Carries the crank shaft of an easel's lift through a beam to the gear case behind it. Distances are from the gear case's front face.

- Gear case: 22 mm bore through a 12.7 mm wall; the housing is held by this alone
- It sets the gear's position: its rear end stands 13 mm behind the face
- Its front end stands 79.85 mm ahead of the face
- Beam and pad in between have a 24.5 mm hole, which it must not touch
- A flanged bush at each end: 12 mm bore, 18 mm outside, 5 mm deep, flange 24 mm
- Shaft 12 mm across between the bushes
- A hand may push sideways on the crank with 100 N, 156 mm ahead of the front end
- 300 a year

A side push on the crank loads the front bush with about 280 N, and the housing takes that as a cantilever from the gear case. I make it from mild steel tube, 23.8 mm outside with a 3.2 mm wall, which clears the beam's hole by about 0.3 mm all round.

The rear 13 mm is turned to 22.05 mm for a press fit. The step it leaves stops against the case and sets the gear's distance. The end stands 0.3 mm through the wall, so the bush's flange seats on the housing. At the step, 280 N × 77 mm gives about 34 MPa.

Each end is bored to 18 mm for its bush, 7 mm deep so that the bush never bottoms. The spigot and the rear seat are cut in one chucking, which keeps the shaft true to the case.

The part in CadQuery (millimetres):

```python
"""Shaft housing.

z runs back from its front end, and the gear case's front face is at z = 79.85.
BEAM_FRONT, CASE_FRONT and HOUSING_FRONT are measured back from the fronts of the easel's uprights.
"""

import cadquery as cq

INCH = 25.4  # tube, bar and sheet come in inch sizes
PLATE = 6.35
BEAM_D = 2.5 * INCH
BEAM_FRONT = -22
BUSH_OD = 18
CASE_BORE = 22
CASE_FRONT = BEAM_FRONT + BEAM_D + PLATE
HOUSING_D = 15 / 16 * INCH
HOUSING_WALL = 3.2
HOUSING_FRONT = -32
HOUSING_SPIGOT, HOUSING_SPIGOT_L, HOUSING_SEAT_L = CASE_BORE + 0.05, 13, 7  # pressed into the gear case
HOUSING_L = CASE_FRONT + HOUSING_SPIGOT_L - HOUSING_FRONT
CHAMFER = 0.5

housing = (
    cq.Workplane("XY")
    .circle(HOUSING_D / 2)
    .extrude(HOUSING_L - HOUSING_SPIGOT_L)
    .faces(">Z")
    .workplane()
    .circle(HOUSING_SPIGOT / 2)
    .extrude(HOUSING_SPIGOT_L)
    .faces(">Z")
    .edges()
    .chamfer(CHAMFER)
    .faces(">Z")
    .workplane()
    .hole(HOUSING_D - 2 * HOUSING_WALL)
    .faces(">Z")
    .workplane()
    .hole(BUSH_OD, HOUSING_SEAT_L)
    .faces("<Z")
    .workplane()
    .hole(BUSH_OD, HOUSING_SEAT_L)
)

result = housing
```
